- Gives the foot of a small passive walker its grip on a smooth painted ramp of 6 to 7 degrees, without marking the paint.
- The foot is ABS, 11 mm wide with its edges rounded to 1.5 mm. From the front its underside is a toe of 6 mm radius, a straight run of 24.4 mm, then a heel of 5 mm radius that turns up through 48 degrees into a straight ankle.
- The leg lands on the heel with up to 30 N and leaves from the toe, rolling up to 40 degrees round it.
- The swinging toe passes close to the ramp, so nothing may catch there.
- Any give or thickness here changes the leg's length and softens the landing: keep both small.
- 160 a year, indoors.

Grip calls for rubber; the landing calls for very little of it. I use EPDM sheet 0.5 mm thick, cut into flat strips and glued on. It bends round both radii by itself, so it needs no moulding.

The strip is 5 mm wide. The foot's flat is 8 mm between its rounded edges, which leaves 1.5 mm on each side, so the glue line never runs over an edge.

Its ends are kept away from the ramp. In front it wraps 125 degrees round the toe, far past the 40 degrees that roll on the board, and ends above the foremost point, where a low swing can't peel it. Behind, it follows the heel through its 48 degrees and runs 2 mm up the ankle, so the landing falls on unbroken rubber.

The part in FreeCAD (millimetres):

```python
"""Sole strip. Runs from the front of the toe, under the sole and round the heel, whose centre is the origin."""

import FreeCAD as App
import Part
from FreeCAD import Vector
from math import cos, radians, sin, tan

FOOT_T, ANKLE_ANGLE, FOREFOOT = 12, 45, 24  # FOREFOOT: from the bend to the centre of the toe
TOE_UP = 3  # the sole rises to the toe, which then clears the ramp in mid-swing
HEEL_R = 5
HEEL_TURN = ANKLE_ANGLE + TOE_UP
SOLE_L = FOREFOOT + (FOOT_T / 2 - HEEL_R) * tan(radians(HEEL_TURN / 2))  # its straight run
SOLE_T, SOLE_W, SOLE_WRAP, SOLE_TAB = 0.5, 5, 125, 2  # SOLE_WRAP: degrees round the toe; SOLE_TAB: straight past the heel

def polar(start, length, angle):
    return start + Vector(0, length * cos(radians(angle)), length * sin(radians(angle)))

def run(off):
    toe_centre = Vector(-SOLE_W / 2, -SOLE_L, FOOT_T / 2 - HEEL_R)
    heel_centre = Vector(-SOLE_W / 2, 0, 0)
    round_toe = [polar(toe_centre, FOOT_T / 2 + off, -90 - a) for a in (SOLE_WRAP, SOLE_WRAP / 2, 0)]
    round_heel = [polar(heel_centre, HEEL_R + off, -90 + a) for a in (0, HEEL_TURN / 2, HEEL_TURN)]
    tab_end = polar(round_heel[2], SOLE_TAB, HEEL_TURN)
    edges = [
        Part.Arc(*round_toe).toShape(),
        Part.LineSegment(round_toe[2], round_heel[0]).toShape(),
        Part.Arc(*round_heel).toShape(),
        Part.LineSegment(round_heel[2], tab_end).toShape(),
    ]
    return edges, round_toe[0], tab_end

inner, inner_toe, inner_tab = run(0)
outer, outer_toe, outer_tab = run(SOLE_T)
toe_end = Part.LineSegment(inner_toe, outer_toe).toShape()
tab_end = Part.LineSegment(outer_tab, inner_tab).toShape()
profile = Part.Wire(outer + [tab_end] + inner[::-1] + [toe_end])
strip = Part.Face(profile).extrude(Vector(SOLE_W, 0, 0))

result = strip
Part.show(result)
```
